The back of the robot's head is closed by a 2 mm steel cover that lies inside the shell, flush with its rear edge. Something in the shell has to take its four M5 × 12 screws. The shell is 6 mm steel plate, welded and then painted. The screw holes are 7.5 mm in from the inner face of the side walls, two on each side. The cover weighs about a kilogram and gets some tugging from the cables that pass through it. It comes off for service, so the threads must last. 40 a year.

A thread in the 2 mm cover or a nut behind it won't do, because nobody can reach behind the cover once it is on. A small block welded to the shell's wall gives each screw a fixed thread.

I saw it from S235 flat bar: 15 mm across, 16 mm along the wall and 20 mm deep. Half of 15 mm puts the hole 7.5 mm from the wall, right under the cover's hole, so the block is held against the wall. That doesn't set its place along the wall or its depth, and the cover's 5.5 mm holes leave the screws only 0.25 mm each way. So the four blocks are first screwed to the cover, the cover is set flush in the shell, and the blocks are tacked from inside, through the shell's open front. The welds run along the blocks' sides, never on the face under the cover, where a bead would hold it off.

The M5 thread goes right through. The screw uses 10 mm of it, twice its diameter, and paint or chips can be pushed out at the far end with a tap.

CAD program (OpenSCAD, mm):

```openscad
// Cover lug.

$fn = 96;

RAIL_W = 15;
RAIL_H = 20;
depth = 16;
d = 5;  // M5 tapped hole, at its nominal diameter
eps = 0.01;

difference() {
    translate([-RAIL_W / 2, -depth / 2, -RAIL_H])
        cube([RAIL_W, depth, RAIL_H]);
    translate([0, 0, -RAIL_H - eps])
        cylinder(d = d, h = RAIL_H + 2 * eps);
}
```
